An operator steers a manipulator by two handles, and this member joins each handle's clamp to the box that carries its grip and push buttons. Along its axis from the clamp's centre, the clamp's 28.7 mm bore runs 22 mm each way, the box's bore of the same size starts at 152 mm and can take 44 mm, and a 5.5 mm screw hole comes up through the box at 167 mm; four 4 mm air tubes must run inside, entering from a 16 mm conduit at least 40 mm behind the clamp. Someone may lean on the grip, at 232 mm, with 500 N; the yearly need is 120.

Tubes inside and bending outside call for round tube. The 28.7 mm bores suit stock of 28.575 mm, which slides in without machining.

I choose a 5 mm wall for the thread more than for strength. The box is locked by an M5 screw in a single tapped hole at 167 mm, and 5 mm gives it six turns. The 18.6 mm inside still passes the four air tubes and accepts a bush for the conduit.

Leaning on the grip gives 500 N x 0.21 m = 105 N m at the clamp's edge, about 56 MPa in S355. That steel also welds to the clamp.

The tube is 257 mm long. It reaches 30 mm into the box and ends 75 mm behind the clamp's centre, so the conduit enters 53 mm clear of the clamp.

The model, in build123d:

```python
"""Handle arm."""

from build123d import *

THICK_WALL = 5
HANDLE_D = 28.575
HANDLE_FROM = -75
HANDLE_TO = 182
HANDLE_LOCK_Y = 167
DOWN = (Align.CENTER, Align.CENTER, Align.MAX)


def facing(point, way):
    """A place whose z points that way."""
    return Location(Plane(origin=point, z_dir=way))


def drill(places, diameter, depth=None):
    """Holes down from each place; without a depth, through all in both directions."""
    with Locations(*places):
        Cylinder(diameter / 2, depth or 4000, align=DOWN if depth else Align.CENTER, mode=Mode.SUBTRACT)


with BuildPart() as arm:
    with BuildSketch(Plane.XY.offset(HANDLE_FROM)):
        Circle(HANDLE_D / 2)
        Circle(HANDLE_D / 2 - THICK_WALL, mode=Mode.SUBTRACT)
    extrude(amount=HANDLE_TO - HANDLE_FROM)
    drill([facing((0, -HANDLE_D / 2, HANDLE_LOCK_Y), (0, -1, 0))], 5, HANDLE_D / 2)

result = arm.part
```
